A rover's panning camera looks out from a clear dome, and this housing carries it. Datum: middle of the foot; x left, y rear, z up, mm.
- Foot: flat plate, screws from below, M4, on a 56 circle at 90°, 210° and 330°. Leads enter through a grommet, 16 across, at (26, 20).
- It passes upright through a 105 opening in a sloping nose.
- At z 129.5 it carries the dome's ring, whose spigot is 95.4 across and 21 long. M5 thumb screws hold the ring at z 113.5, left and right.
- Servo: body 13 × 29, centred at y 7, hung by its ears at z 102.5; 2.2 tapping screws at y −10.5 and 24.5.
- A 30 × 20 video transmitter lies at that height, at y −26. Its 5.8 GHz signal must get out.
- Knocks of 20 N at the top. One a year.

The video signal rules out a metal can, and a shelf high inside a deep tube is awkward to machine. Printing in PA12 powder, upright, gives both in one piece.

The tube is 100 mm across with a 2 mm wall. Its 96 mm bore leaves 0.3 mm round the ring's spigot, and the opening in the nose keeps 2.5 mm free outside.

The servo shelf is a 3 mm bar, 44 mm wide, open at both sides so that leads pass up and loose powder falls out. Under it, bosses 5.5 mm across reach 8 mm down from the shelf's top and give the tapping screws their length in 1.7 mm holes.

Three 11 mm bosses in the foot take M4 threaded inserts. A 20 N knock at the top makes 2.6 N m; over 42 mm that pulls one insert with about 62 N. An 18 mm hole clears the grommet. Small flat pads outside, 0.5 mm proud, seat the thumb screws.

CAD program (CadQuery, mm):

```python
"""Canister."""

import cadquery as cq

CLEAR = {2: 2.4, 3: 3.4, 4: 4.5, 5: 5.5}  # ISO 273 medium
SHEET = 1.5
CAN_D = 100
CAN_TOP = 265
CAN_WALL, CAN_SHELF, CAN_PCD, CAN_WAY = 2, 238, 56, 18
KNOB_Z = 249
KNOB_PAD = 0.5
SERVO = (13, 29, 30)
SERVO_OFFSET = 7
SERVO_EARS = 35
WING_Z = 134
PLATE_TOP = WING_Z + SHEET

CAN_WAY_AT = (26, 20)
SERVO_SCREWS = [(0, SERVO_OFFSET + k * SERVO_EARS / 2) for k in (-1, 1)]

height, shelf, room = CAN_TOP - PLATE_TOP, CAN_SHELF - PLATE_TOP, CAN_D / 2 - CAN_WALL

knobs = cq.Workplane("YZ", origin=(0, 0, KNOB_Z - PLATE_TOP))
can = (
    cq.Workplane("XY")
    .circle(CAN_D / 2)
    .extrude(height)
    .union(knobs.circle(6).extrude(CAN_D / 2 + KNOB_PAD, both=True))
    .cut(cq.Workplane("XY", origin=(0, 0, CAN_WALL)).circle(room).extrude(height))
    .cut(knobs.circle(CLEAR[5] / 2).extrude(CAN_D, both=True))
)

# Servo shelf, open at both sides for leads and powder
top = cq.Workplane("XY", origin=(0, 0, shelf))
deck = (
    top.circle(room + 1)
    .extrude(-3)
    .intersect(cq.Workplane("XY").box(44, CAN_D, height, centered=(True, True, False)))
)
can = (
    can.union(deck)
    .union(top.pushPoints(SERVO_SCREWS).circle(5.5 / 2).extrude(-8))
    .cut(top.center(0, SERVO_OFFSET).rect(SERVO[0] + 0.6, SERVO[1] + 0.6).extrude(-8))
    .cut(top.pushPoints(SERVO_SCREWS).circle(1.7 / 2).extrude(-8))
)

# Bosses for M4 inserts and the way for the leads
screws = cq.Workplane("XY").polarArray(CAN_PCD / 2, 90, 360, 3)
can = (
    can.union(screws.circle(11 / 2).extrude(10))
    .cut(cq.Workplane("XY").polarArray(CAN_PCD / 2, 90, 360, 3).circle(5 / 2).extrude(10))
    .cut(cq.Workplane("XY").center(*CAN_WAY_AT).circle(CAN_WAY / 2).extrude(CAN_WALL))
)

result = can
```
